- One liner insulates the copper winding from one slot of an earthed motor core. A motor has 24 slots, so 5,000 motors a year need 120,000.
- Slot: 130 mm long and 16.6 mm deep behind a mouth 2.6 mm wide; 5.8 mm wide just behind the mouth and 10.2 mm at the floor, with floor corners of 3 mm radius. The core's end edges are stamped and sharp.
- Winding: enamelled wire is laid in through the mouth, then bends sideways as it leaves each end of the slot. Space for copper is short.
- A wedge, 5.3 mm wide and 0.5 mm thick, closes the mouth from inside after winding.
- Voltage: 380 V supply, so up to 380 × √2 = 537 V peak to earth if one phase has a fault.
- The wound core is varnished. A cut-out stops the motor when the winding reaches 150 °C.

Wire enamel alone would be scraped through on the core's edges, so a separate sheet has to stand between copper and steel while taking little room. Polyester film does this. It is die-cut flat and creased hot to the slot's shape.

- **Section:** a U that covers both walls and the floor. The mouth stays open for the wire, and the wedge closes it later.
- **Thickness:** 0.25 mm. At 537 V that is 2.1 kV/mm, far below what the film withstands. It takes about 8% of the slot's area.
- **Length:** 138 mm, so 4 mm stands out at each end. There the wires bend over film, not over the stamped edge, and the surface path from copper to core is longer.
- **Fixing:** the slot's walls hold the liner until the varnish bonds it.
- **Heat:** the film stays solid at the 150 °C cut-out. Its life in long running near that temperature is to be tested.

The part in CadQuery (millimetres):

```python
"""Slot liner."""

import cadquery as cq

STACK_L = 130
STATOR_BORE = 76
SLOT_FROM = STATOR_BORE / 2 + 1
SLOT_DEPTH = 16.6
SLOT_WIDTHS = (5.8, 10.2)
SLOT_CORNER = 3
LINER_T = 0.25
CUFF = 4


def stator_slot(lining=0):
    """One slot's section, or the room inside a lining of its walls and floor."""
    near, far, floor = SLOT_WIDTHS[0] / 2 - lining, SLOT_WIDTHS[1] / 2 - lining, SLOT_FROM + SLOT_DEPTH - lining
    return (
        cq.Sketch()
        .polygon([(SLOT_FROM, -near), (floor, -far), (floor, far), (SLOT_FROM, near), (SLOT_FROM, -near)])
        .vertices(">X")
        .fillet(SLOT_CORNER - lining)
        .reset()
    )


base = cq.Workplane("XY", origin=(0, 0, -CUFF))
length = STACK_L + 2 * CUFF

liner = base.placeSketch(stator_slot()).extrude(length)
room = base.placeSketch(stator_slot(LINER_T)).extrude(length)

result = liner.cut(room)
```
